Eighteen paste pots stand at the back of a machine's cabinet and are lifted out through rear doors for filling. Design what they stand on.

Datum: the underside of the cabinet's sheet floor, midway between the two rows of pots.
- Two rows of nine, 55 mm before and behind the datum, at 100 mm pitch. Each pot is 90 mm across at its base and 201 high with its fittings; holes in the floor keep it upright.
- Full pots weigh 1.8 kg each.
- Inner pots must pass over the outer ones and under the door opening's top edge, 422 mm above datum, with at least 50 mm for hands.
- Frame rails, 50 mm high, face each other 1,127 mm apart at the two ends, with their tops at datum. Another rail lies 118 mm behind datum.
- Nothing may hang below the rails.
- Spilt paste must be caught. 200 a year.

Two pots, one passing over the other, take 402 mm. Standing on the floor itself they would leave only some 18 mm under the door's edge. So I sink them: a trough 48 mm deep, whose floor lies 46.5 below datum, leaves 66 mm and stays 2 mm above the underside of the rails.

It is one piece of 1.5 mm DC01, laser-cut and bent twice, which at 200 a year needs no tooling. At 224 mm wide it leaves 10.5 mm outside the pots and 6 to the rear rail. Its open ends are welded to the side rails. At 1,127 long, the full distance between them, it would have no play to be lowered into place, so I make it 1,125, which gives 1 mm at each end. The rails alone don't close it off, for even thick paste creeps through such a gap. After welding and painting, each end therefore gets an unbroken bead of polyurethane seam sealer, across the trough's floor and up both sides. It is laid with a long nozzle through the end pots' holes, before the pots go in.

The upturned sides make it a beam. Full pots weigh about 320 N. Spread over the span, they bend it with 45 N m, which gives about 22 MPa at the top edges and a sag of 0.35 mm, even without help from the floor above. No stiffeners are needed.

CAD program (CadQuery, mm):

```python
"""Pot rack."""

import cadquery as cq

WIDTH = 1230
SHEET = 1.5  # skins and covers; also their inside bend radius
HALF = WIDTH / 2
INNER = HALF - SHEET
TUBE = 50
LEG_X = INNER - TUBE / 2
CROSS_L = 2 * LEG_X - TUBE
POT_D = 90
POT_Y = (815, 925)
RACK_H = 48
RACK_PLAY = 1  # at each end, to lower it between the side rails


def trough(y, depth, radius):
    """A bar along x, its top at z = 0 and its two lower long edges rounded."""
    return (
        cq.Workplane("XY", origin=(0, 0, -depth))
        .box(CROSS_L - 2 * RACK_PLAY, 2 * y, depth, centered=(True, True, False))
        .edges("|X and <Z")
        .fillet(radius)
    )


y = (POT_Y[1] - POT_Y[0] + POT_D) / 2 + 12
# a trough under the floor: the inner pots pass over the outer ones and out at the doors with 66 to spare
rack = trough(y, RACK_H, 2 * SHEET).cut(trough(y - SHEET, RACK_H - SHEET, SHEET))  # ends welded to the rails, then sealed

result = rack
```
